- One of two long base beams of an outdoor chiller. It carries half of 10,500 kg, spread evenly at 5.9 N/mm.
- Datum: x from the unit's middle, y from its centre line, z from the slab. The machine's floor is at z = 200 mm.
- Cross members butt against it at y = -1,065, from x = -4,200 to 4,490.
- M20 anchors: x = 0, ±1,950 and ±3,950, at y = -1,107.
- Posts, bolted from above with M10: x = ±125, ±1,030, ±1,330, ±2,470 and ±2,770, at y = -1,100. Corner-post plates stand on top at x = ±4,092.
- Lifting plates, 210 wide, on the outer side: x = -3,615, -2,490, -1,100, 265, 1,370, 2,470 and 3,690. The crane uses those at -2,490 and 2,470.
- Room: 1,275 mm either side of the centre line, 10 m overall length.
- 60 a year.

The rail must carry 5.9 N/mm from two eyes, and give flat seats to members, posts and slab. An S235 channel, 200 x 75 x 10 mm, does this once sawn to 8,715 mm, drilled and tapped. With 10 mm all round, as drawn, it is not a stock section: the rail must be ordered as UPN 200, with an 8.5 mm web and 11.5 mm flanges, which is slightly stronger. Those flanges slope by 8% inside, so the anchors' nuts need taper washers.

Its back faces inward, so every cross member meets a flat face. The open side faces outward: the anchors can be reached there, and the lifting plates fit between the flange tips.

The longer overhang, 2,045 mm past the eye at 2,470, governs: 5.9 x 2,045² / 2 = 12.3 kN m. A post hole lies at that same place and leaves 174 of the UPN 200's 191 cm³, so the stress is about 71 MPa. S235 yields at 235 MPa.

The post holes are tapped M10 through the 11.5 mm flange, a little over one diameter of thread. Four of them lie behind lifting plates, where a nut would be hard to hold. The anchor holes are 22 mm, for M20.

CAD program (build123d, mm):

```python
"""Front skid rail. Here y = 0 is its back, at the brief's y = -1,065, and z = 0 is its top, at the brief's z = 200; x is the same."""

from build123d import *

LENGTH = 8400
WIDTH = 2280
END, SIDE = LENGTH / 2, WIDTH / 2
POST_X = (1180, 2620)
POST_BOLT_X = 150
POST_BOLT_Y = 1100
CENTRE_BOLT_X = 125
SKID_HIGH, SKID_FLANGE, SKID_WALL = 200, 75, 10
SKID_NOSE = 315
SKID_INSIDE = SIDE - SKID_FLANGE
ANCHOR_X = (-3950, -1950, 0, 1950, 3950)
UP = (Align.CENTER, Align.CENTER, Align.MIN)
X, Y, Z = Vector(1, 0, 0), Vector(0, 1, 0), Vector(0, 0, 1)
CUT = Mode.SUBTRACT
BOTH = (1, -1)


def holes(d, mouths, way, depth, mode=CUT):
    with Locations(*[Plane(mouth, z_dir=way) for mouth in mouths]):
        Cylinder(d / 2, depth, align=UP, mode=mode)


def outline(plane, corners):
    """A face from corners (u, v) or (u, v, radius)."""
    with BuildSketch() as sketch:
        with BuildLine():
            Polyline(*[corner[:2] for corner in corners], close=True)
        make_face()
        for u, v, radius in (corner for corner in corners if len(corner) == 3):
            fillet(sketch.vertices().sort_by_distance((u, v, 0))[0], radius)
    return plane * sketch.face()


def prism(plane, corners, depth, mode=Mode.ADD):
    extrude(outline(plane, corners), depth, dir=plane.z_dir, mode=mode)


def channel(plane, high, flange, wall, length):
    """A rolled channel, drawn with an even wall: its back on the plane's v axis, its top on the u axis."""
    prism(plane, [(0, 0), (flange, 0), (flange, -wall), (wall, -wall), (wall, wall - high), (flange, wall - high), (flange, -high), (0, -high)], length)


def post_bolts():
    return [x + s * POST_BOLT_X for x in POST_X for s in BOTH] + [CENTRE_BOLT_X]


def rail_bolts(xs, side):
    return [(s * x, side * (POST_BOLT_Y - SKID_INSIDE), 0) for x in xs for s in BOTH]


def anchors(side):
    return [(x, side * 42, -SKID_HIGH) for x in ANCHOR_X]


with BuildPart() as rail:
    channel(Plane((END + SKID_NOSE, 0, 0), x_dir=-Y, z_dir=-X), SKID_HIGH, SKID_FLANGE, SKID_WALL, LENGTH + SKID_NOSE)
    holes(10, rail_bolts(post_bolts(), -1), -Z, SKID_WALL)
    holes(22, anchors(-1), Z, SKID_WALL)  # M20 anchors

result = rail.part
```
